Six of these tie the two side girders of a pallet carrier together and hold up its roller deck; that makes 60 a year. Each runs square between the girders' inner webs, which stand 2,380 mm apart and reach from 105 to 285 mm above the floor. Its top must be level with theirs at 285 mm, because a 15 mm upright plate with the roller bearings stands along its middle. A bowed pallet can put 25 kN on one member, spread along its length. Nothing may hang below the girders.

A straight beam between two flat webs needs only a length of tube with square ends, so I saw it from stock and weld it all round. An open channel would twist when the bearing plate is loaded off centre; a closed section resists that.

I choose 80 × 120 × 4 mm in S355, standing upright, 2,380 mm long. With 25 kN spread along it, the moment is 7.4 kN m and the stress about 150 MPa. Alone it would sag 7 mm, and the plate welded on top stiffens it further. Its underside lies at 165 mm, well above the girders' keel.

The 80 mm top leaves 26 mm of flat beside the plate on each side for the weld. There are no holes, so one saw setting makes all of them.

CAD program (CadQuery, mm):

```python
"""Cross member. The origin is the tube's middle, 225 mm above the floor; x runs along the tube and z up."""

import cadquery as cq

HALF_W = 1320
GIRDER_W = 130
INNER_X = HALF_W - GIRDER_W
CROSS_TUBE = (80, 120, 4, 6)


def hollow(section):
    w, h, wall, r = section
    return (
        cq.Sketch()
        .rect(w, h)
        .vertices()
        .fillet(r)
        .reset()
        .face(cq.Sketch().rect(w - 2 * wall, h - 2 * wall).vertices().fillet(r - wall), mode="s")
    )


def make_cross_member():
    return cq.Workplane("YZ").placeSketch(hollow(CROSS_TUBE)).extrude(INNER_X, both=True)


result = make_cross_member()
```
